A cook turns this knob to clamp a meat grinder's head to its housing, or to free it in two turns, often with wet and greasy fingers and never with a tool. It sits for good on the knurled end of an M12 stainless screw, which offers 12 mm of length. The screw comes out through a bend in the housing, and the knob's underside is 17 mm above that bend when clamped. Hot water, detergent and fat reach it, and 3,000 a year are wanted.

Greasy hands need diameter and something to push against. The knob is 58 mm across, with six scoops in its rim, 3.2 mm deep at the underside. They end 13 mm up, under a rounded edge, so the top is smooth in the palm.

It is black bakelite, which stands hot water and fat, and it is moulded straight over the screw's knurl. The hub covers all 12 mm of the knurl with a 5 mm wall, and 5.5 mm of material closes the top, so no metal shows there and no water gets in from above.

A solid knob of this size would cure unevenly. The underside is therefore cored out between hub and rim. The scoops are open downward and the core draws the same way, so the mould needs no slides. The top is slightly dished.

The part in CadQuery (millimetres):

```python
"""Knob."""

import cadquery as cq

KNOB_D = 58
KNOB_H = 20
FLUTES, FLUTE_R, FLUTE_DEPTH, FLUTE_H = 6, 30, 3.5, 15
CLAMP_D = 12
KNURL_L = 12


def outline(points):
    """A closed outline; a third number rounds that corner."""
    corners = [p[:2] for p in points]
    sketch = cq.Sketch().polygon([*corners, corners[0]])
    for x, y, radius in (p for p in points if len(p) == 3):
        corner = cq.selectors.NearestToPointSelector((x, y, 0))
        sketch = sketch.reset().vertices(corner).fillet(radius)
    return sketch.reset()


def turned(points):
    """Revolves a half section about z."""
    return cq.Workplane("XZ").placeSketch(outline(points)).revolve(360, (0, 0, 0), (0, 1, 0))


def to_axis(points, radius=0):
    """Closes a half section on the axis, or on a bore."""
    return [(radius, points[0][1]), *points, (radius, points[-1][1])]


# Dished, with scoops that end under its round rim; cored out from below
scoop = turned(to_axis([(FLUTE_R, 0), (FLUTE_R - 1, FLUTE_H, 8)])).val()
scoops = (
    cq.Workplane("XY")
    .polarArray(KNOB_D / 2 - FLUTE_DEPTH + FLUTE_R, 0, 360, FLUTES)
    .eachpoint(lambda loc: scoop.moved(loc))
)
result = turned(
    [(0, KNURL_L), (CLAMP_D / 2, KNURL_L), (CLAMP_D / 2, 0), (11, 0), (12, 12, 2), (21, 14, 3), (22, 0),
     (KNOB_D / 2 - 0.3, 0), (KNOB_D / 2, FLUTE_H), (KNOB_D / 2 - 0.1, KNOB_H + 1.5, 5), (11, KNOB_H - 2.5, 20),
     (0, KNOB_H - 2.5)]
).cut(scoops)
```
